A toothed belt draws the print head along a 20 x 20 mm beam, and this bracket holds the idler pulley past the beam's far end. The datum is the end of the beam, on the centreline of its front face, where a slot takes M4 nuts.

The idler has a 5 mm bore and is 9 mm wide. Its axis is square to the front face, 12 mm beyond the end, and the belt runs 10 mm behind that face. The two runs pull with up to 80 N together, toward the beam, and the position must adjust to tension the belt. Part of the moving head passes 11 mm above the centreline, and a wheel in the slot comes within 37.5 mm of the beam's end. Ten a year, indoors.

The pull acts behind the bracket, not in its plane, so bending settles the thickness. From the belt to the middle of a 2.66 mm plate is 11.3 mm, and 80 N gives about 900 N mm. Beside the bolt hole 14.8 mm of width remains, so the stress is 900 / (14.8 x 2.66² / 6) = 52 MPa, well inside what DC01 steel stands.

That allows a plain flat strip, laser-cut, deburred and painted. It is 20 mm wide, as wide as the beam, which leaves 1 mm under the passing head. It starts 34 mm in from the beam's end, 3.5 mm clear of the wheel.

Two M4 screws, 14 mm apart, clamp it to the slot and stop it from turning. The holes are round: the nuts slide in the beam, so tensioning needs no long holes here. The outer corners are rounded by 7 mm.

The model, in CadQuery:

```python
"""Idler bracket. x runs outward along the beam, whose end is at x = 175; y = 0 is the centreline of its front face, and z = 0 the face itself."""

import cadquery as cq

CLEAR = {2: 2.4, 3: 3.4, 4: 4.5, 5: 5.5}
GRID = 20
BOLT_HOLE = 5.2
PLATE_T = 2.66
IDLER_Y = 187
IDLER_SCREWS = (149, 163)

inner_end = IDLER_SCREWS[0] - 8
outer_end = IDLER_Y + 9

result = (
    cq.Workplane("XY")
    .box(outer_end - inner_end, GRID, PLATE_T, centered=(False, True, False))
    .translate((inner_end, 0, 0))
    .edges("|Z and <X").fillet(2)
    .edges("|Z and >X").fillet(7)
    .faces(">Z").workplane(origin=(0, 0, 0))
    .pushPoints([(IDLER_Y, 0)])
    .hole(BOLT_HOLE)
    .pushPoints([(y, 0) for y in IDLER_SCREWS])  # the slot nuts slide, to tighten the belt
    .hole(CLEAR[4])
)
```
